A toy robot for children from three years has a round button on its chest that wakes and stops it. This part is what the finger presses; a small switch lies behind it. Heights are along the button's axis from the chest face, outward positive.

- The chest plate has a 13.9 mm hole through a ring that ends at +1.4. From behind, a recess 17.4 mm across runs from -2.3 up to a shoulder at -0.4.
- The switch's stem is 3.5 mm across and ends at -4.9. It moves 0.25 mm under 1.6 N. The switch's body begins at -5.8.
- The part goes in from behind and can't be pulled out through the front.
- At rest it must not hold the switch down.
- It stands at least 2 mm proud of the ring, without sharp edges.
- 100,000 a year.

The button has to be loose enough never to hold the switch down, yet stay in the toy. It is a hollow ABS cap, injection moulded, with 1.2 mm walls.

The skirt is 13.5 mm across, 0.2 clear of the hole all round. Behind the plate it spreads into a flange 16 mm across, which overlaps the hole by about 1 mm a side and keeps the cap in. The flange's front lies at -0.8, so the cap has 0.4 mm of free play before the shoulder stops it.

A central plunger, 2.2 mm at its tip, reaches down to -4.9 and just touches the stem. It grows slightly toward the crown, so that it leaves the mould.

The crown rises to +4.6, 3.2 mm above the ring, in one smooth curve. The mould is fed at the flange's edge, where the mark is hidden; the 0.7 mm of room round the flange takes the stub.

The part in CadQuery (millimetres):

```python
"""Chest dome."""

from math import asin, cos, radians, sin, tan
import cadquery as cq

RIB = 1.2
LEAST_DRAFT = 0.5
PLATE_SINK = 0.8
DOME_D = 13.5
DOME_TOP = 4.6
RING_TOP = 1.4
DOME_FLANGE_D = 16
BUTTON_BOARD_SINK = 9.2
TACT = (6, 3.4, 3.5, 4.3)  # side, body height, stem diameter, overall height


def slope(angle):
    return tan(radians(angle))


def post(z, d, length, draft=LEAST_DRAFT):
    """A round post, d across at height z; it narrows upwards, or widens if the draft is negative."""
    return (
        cq.Workplane("XZ", origin=(0, 0, z))
        .polyline([(0, 0), (d / 2, 0), (d / 2 - length * slope(draft), length), (0, length)])
        .close()
        .revolve(360, (0, 0, 0), (0, 1, 0))
    )


def dome_body(inset):
    r, top = DOME_D / 2 - inset, DOME_TOP - inset
    shoulder = RING_TOP - 0.4
    rise = top - shoulder
    crown_r = (r**2 + rise**2) / (2 * rise)  # the crown is level at the axis
    half = asin(r / crown_r) / 2
    return (
        cq.Workplane("XZ")
        .moveTo(0, top)
        .lineTo(0, -PLATE_SINK - RIB)
        .lineTo(r, -PLATE_SINK - RIB)
        .lineTo(r, shoulder)
        .threePointArc((crown_r * sin(half), top - crown_r + crown_r * cos(half)), (0, top))
        .close()
        .revolve(360, (0, 0, 0), (0, 1, 0))
    )


def make_chest_dome():
    plunger = TACT[3] - BUTTON_BOARD_SINK
    flange = cq.Workplane("XY", origin=(0, 0, -PLATE_SINK)).circle(DOME_FLANGE_D / 2).extrude(-RIB)
    return (
        dome_body(0)
        .union(flange)
        .cut(dome_body(RIB))
        .union(post(plunger, 2.2, DOME_TOP - RIB / 2 - plunger, -LEAST_DRAFT))
    )


result = make_chest_dome()
```
